- Body of a driven wheel on an indoor robot. It carries a polyurethane tread, 8 mm thick and moulded on, which ends up 125 mm across and 32 mm wide.
- Datum: middle plane of the tread; outboard is positive.
- Gearmotor shaft: 16 mm, from a 20 mm shoulder at −18 to its end at +9.5, with an M6 thread in the end. Key 5 × 5 × 20, centred at −4, its top 10 mm from the axis.
- A fixed flat face lies at −20; nothing may rub on it.
- A washer of 24 × 2 and an M6 button screw, head 3.3 high, hold the wheel. They may not stand out past the tread.
- Peak torque 22 N m; wheel load up to 520 N.
- Wet, mopped floors.
- Needed: 100 a year.

Torque has to pass from a small key to a soft tread, and both ends shape the hub. I turn it from 6061-T6 bar in two chuckings, ream the bore and broach the keyway. At the key, 22 N m / 8 mm = 2,750 N press on 2 × 20 mm, which is 69 MPa and safe in this alloy.

The tread could peel off a smooth rim. I drill 24 holes of 6 mm, 4 deep, in two rows of 12, and the polyurethane fills them. At the 109 mm rim the torque makes 404 N, or 17 N a plug. The rim is blasted for the bond, and the rest is painted, except for the bore, the keyway and the two faces that the shaft's shoulder and the washer clamp. These are masked: paint would keep the hub off its shaft, and would creep under the screw.

The hub is 28 long on the shaft, from −18 to +10, so the end screw clamps it and not the shaft. Its outer face lies 6 mm inside the rim, and the screw's head ends at 15.3, inside the tread's 16. Inboard, only a small boss comes within 2 mm of the fixed face; the rim stays 4 away.

The model, in FreeCAD:

```python
"""Wheel hub."""

import FreeCAD as App
import Part
from FreeCAD import Vector

LEAD = 0.5  # lead-in chamfer
WHEEL_D = 125
WHEEL_W = 32
TYRE_T = 8
TYRE_KEYS = (12, 6, 4, 14)  # holes in the rim that the tread fills: in each of two rows, diameter, depth, rows apart
AXLE_D, AXLE_KEY, KEYWAY, HUB_L = 16, (5, 20), 10.3, 28


def profile(*steps):
    """Half section of a round piece, from (diameter, z) steps. A third number chamfers that corner."""
    corners = [Vector(step[0] / 2, 0, step[1]) for step in steps]
    points = []
    for i, step in enumerate(steps):
        corner = corners[i]
        if len(step) == 3:
            for neighbour in (corners[i - 1], corners[(i + 1) % len(corners)]):
                points.append(corner + (neighbour - corner).normalize() * step[2])
        else:
            points.append(corner)
    return Part.Face(Part.makePolygon(points + points[:1]))


def tyre_keys():
    """Cutters for the holes in the rim, with their drill points."""
    count, d, depth, apart = TYRE_KEYS
    inward = Vector(-1, 0, 0)
    cutters = []
    for way in (-1, 1):
        z = way * apart / 2
        hole = Part.makeCylinder(d / 2, depth + 0.5, Vector(rim / 2 + 0.5, 0, z), inward)
        point = Part.makeCone(d / 2, 0, 0.3 * d, Vector(rim / 2 - depth, 0, z), inward)
        cutter = hole.fuse(point)
        for k in range(count):
            cutters.append(cutter.rotated(Vector(0, 0, 0), Vector(0, 0, 1), 360 * (k + 0.5) / count))
    return cutters


rim, half, low = WHEEL_D - 2 * TYRE_T, WHEEL_W / 2, -WHEEL_W / 2 - 2
hub = profile(
    (AXLE_D, low, LEAD),
    (36, low, LEAD),
    (40, -half),
    (rim, -half),
    (rim, half),
    (rim - 10, half, LEAD),
    (rim - 14, low + HUB_L),
    (AXLE_D, low + HUB_L, LEAD),
).revolve(Vector(0, 0, 0), Vector(0, 0, 1), 360)
hub = hub.cut(Part.makeBox(KEYWAY, AXLE_KEY[0], 2 * WHEEL_W, Vector(0, -AXLE_KEY[0] / 2, -WHEEL_W)))  # keyway
hub = hub.cut(tyre_keys())

result = hub
Part.show(result)
```
